Moving half of a hand-set slide for a sensor head; it carries the next slide.

Origin: middle of the travel, at the fixed base's rim; x away from the knob, z up on the bench and down in service.

- Base: channel 22.5 mm wide, 6.3 mm deep, closed at x = -15.2. Its 2.5 mm stop pin at x = -12 reaches z = 1 and must limit travel to -3 and +3.5 mm.
- Inner roller ways: two, 24 x 5 x 5 mm, y = ±4.75 to ±9.75, z = -5.5 to -0.5, M1.6 screws at x = ±7, y = ±6.9.
- Spring: 4 mm across, at z = -3.6, from the stop pin to a 2.5 mm pin at x = 12; up to 6 N.
- Knob's screw: ball tip 2.5 mm thick and 8 mm long, at z = 5.2, ending at x = -14.2 on a hardened 3 x 3 mm roller.
- Next slide: seat at z = 8.9, 12 mm bore at x = -5.2, 8.3 mm deep. Its M3 locking screw comes from -y, 4.1 mm above the seat, and must also pull it down.

300 a year, clean room.

The part is a plate, 42 x 40 x 8.6 mm, with a tongue below and a spigot above, milled from one piece of 6061 and anodised. It runs 0.3 mm above the base.

The tongue carries the ways on its sides, in seats 27 mm long and open at the knob's end, so the cutter's corners stay off the 24 mm ways. A 5 mm slot along its middle holds the spring. Another slot, 9 mm long, fits over the stop pin: 9 - 2.5 = 6.5 mm of travel.

The screw's ball tip would dent aluminium. It enters a 3.4 mm hole, 8 mm deep, and pushes on the hardened roller, which is pressed in at the bottom.

The spigot is 11.96 mm across and 8 mm high, just short of the bore's depth, so the next slide rests on the plate. A flat on it faces the locking screw, with a 90° cone sunk 3.9 mm above the seat. That is 0.2 mm below the screw's axis, so the tip bears on the cone's upper flank and draws the slide down as it tightens.

The part in OpenSCAD (millimetres):

```openscad
// X carriage.

$fn = 96;
eps = 0.01;

M1_6_PITCH = 0.35;
PRESS = 0.02;
PILOT_RUN_ON = 0.8;  // under the reamer, in a blind seat
STAGE_Y = -105;
STAGE_W = 40;
X_AT = [-55.8, STAGE_Y, 9.3];
Y_AT = [-61, STAGE_Y, 35];
X_TRAVEL = 3;  // each way
OVERRUN = 0.5;  // a knob bottoms on its bush so far short of the stop pin, which never takes the screw's thrust
SLIDE_GAP = 0.3;
TRACK_Y = 10.5;
TRACK_Z = -3;
TRACK_GAP = 1.5;
WAY_L = 24;
WAY_SEAT_L = 30;
WAY_W = 5;
WAY_HOLES = [-7, 7];
WAY_HOLE_Y = 3.6;
TONGUE_HALF = TRACK_Y - TRACK_GAP / 2;
WAY_Z = [TRACK_Z - WAY_W / 2, TRACK_Z + WAY_W / 2];
INNER_WAY_SCREWS = [for (side = [1, -1], x = WAY_HOLES) [x, side * (TRACK_Y - WAY_HOLE_Y)]];
PIN_D = 2.5;
PIN_X = 12;
STOP_PIN_TOP = 1;
HOOK_PIN_Z = [-5.8, 2.2];
SPRING_Z = -3.6;
SPRING_SLOT_TOP = SPRING_Z + 2.4;
STOP_SLOT_TOP = STOP_PIN_TOP + 0.3;
X_BASE = [-20.2, 20.2];
X_CARRIAGE = [-22.2, 19.8];
SWIVEL_D = 12;
SWIVEL_H = 8;
SWIVEL_FLAT = 4.5;
SWIVEL_SCREW_Z = -12.7;
DIMPLE_D = 5.8;
DIMPLE_DROP = 0.2;
DIMPLE_PILOT = [1.5, 3.5];
Y_BASE = [-16.8, -8.5];
FINE_L = 22;
BUSH_D = 9.5;
BUSH_L = 10;
KNOB_HOLLOW = [BUSH_D + 0.5, BUSH_L - 2];
BLOCK_FOOT = 11;
X_SCREW_Z = 5.2;
X_KNOB_GAP = X_TRAVEL + BUSH_L - KNOB_HOLLOW[1];
X_TIP = X_BASE[0] - BLOCK_FOOT - X_KNOB_GAP + FINE_L;
ANVIL_D = 3;
ANVIL_L = 3;
TIP_HOLE_D = 3.4;

// Rotations that point a tool's z along an axis
ALONG_X = [0, 90, 0];
ALONG_Y = [-90, 0, 0];

top = Y_AT[2] + Y_BASE[0] - X_AT[2];
swivel = Y_AT[0] - X_AT[0];

function both(width, middle = 0) = [middle - width / 2, middle + width / 2];
function core_drill(d, pitch) = round((d - pitch) * 20) / 20;
function pilot_drill(d) = round((d - 0.2) * 10) / 10;

module block(x, y, z) {
    translate([x[0], y[0], z[0]])
        cube([x[1] - x[0], y[1] - y[0], z[1] - z[0]]);
}

// A cutter with rounded corners, open at the bottom
module pocket(x, y, z, radius) {
    translate([x[0], y[0], z[0] - eps])
        linear_extrude(z[1] - z[0] + eps)
            offset(r = radius)
                translate([radius, radius])
                    square([x[1] - x[0] - 2 * radius, y[1] - y[0] - 2 * radius]);
}

module drill(d, depth) {
    translate([0, 0, -eps])
        cylinder(d = d, h = depth + eps);
}

// A blind thread; its core hole runs on for the tap's lead.
module tap(d, depth, pitch) {
    drill(core_drill(d, pitch), depth + 2 * pitch);
    drill(d, depth);
}

// A blind seat; its pilot hole runs on under the reamer.
module ream(d, depth, run_on = PILOT_RUN_ON) {
    drill(pilot_drill(d), depth + run_on);
    drill(d, depth);
}

module sink(d) {
    translate([0, 0, -eps])
        cylinder(r1 = d / 2 + eps, r2 = 0, h = d / 2 + eps);
}

// Seats for the inner ways, the spring's slot and the stop pin's slot
module tongue_cuts(z, travel, hook_pin = HOOK_PIN_Z) {
    for (y = [[TONGUE_HALF - WAY_W, STAGE_W], [-STAGE_W, WAY_W - TONGUE_HALF]])
        pocket(both(WAY_SEAT_L), y, [z[0], WAY_Z[1]], 1.6);
    for (at = INNER_WAY_SCREWS)
        translate([at[0], at[1], WAY_Z[1]])
            tap(1.6, 3.4, M1_6_PITCH);
    pocket([-STAGE_W, PIN_X + 4], both(5), [z[0], SPRING_SLOT_TOP], 1.6);
    pocket(both(2 * travel + OVERRUN + PIN_D, -PIN_X - OVERRUN / 2), both(3.4), [z[0], STOP_SLOT_TOP], 1.6);
    translate([PIN_X, 0, SPRING_SLOT_TOP])
        ream(PIN_D - PRESS, hook_pin[1] - SPRING_SLOT_TOP);
}

// Spigot for the Y slide, with a flat for its screw
module spigot() {
    translate([swivel, 0, top - eps])
        linear_extrude(SWIVEL_H + eps)
            difference() {
                circle(d = SWIVEL_D - 0.04);
                translate([-SWIVEL_D, -SWIVEL_D - SWIVEL_FLAT])
                    square([2 * SWIVEL_D, SWIVEL_D]);
            }
}

// The anvil's seat in a carriage's end, behind a wider hole for the screw's tip.
module anvil_seat(end, tip, z) {
    translate([end, 0, z]) rotate(ALONG_X) {
        ream(ANVIL_D - PRESS, tip + ANVIL_L - end);
        drill(TIP_HOLE_D, tip - end);
    }
}

difference() {
    union() {
        block(X_CARRIAGE, both(STAGE_W), [SLIDE_GAP, top]);
        block([-WAY_L / 2, X_CARRIAGE[1]], both(2 * TONGUE_HALF), [HOOK_PIN_Z[0], SLIDE_GAP + eps]);
        spigot();
    }
    tongue_cuts([HOOK_PIN_Z[0], SLIDE_GAP], X_TRAVEL);
    // the screw hooks in, and draws the Y base onto the carriage
    translate([swivel, -SWIVEL_FLAT, top + SWIVEL_SCREW_Z - Y_BASE[0] - DIMPLE_DROP]) rotate(ALONG_Y) {
        drill(DIMPLE_PILOT[0], DIMPLE_PILOT[1]);
        sink(DIMPLE_D);
    }
    anvil_seat(X_CARRIAGE[0], X_TIP, X_SCREW_Z);
}
```
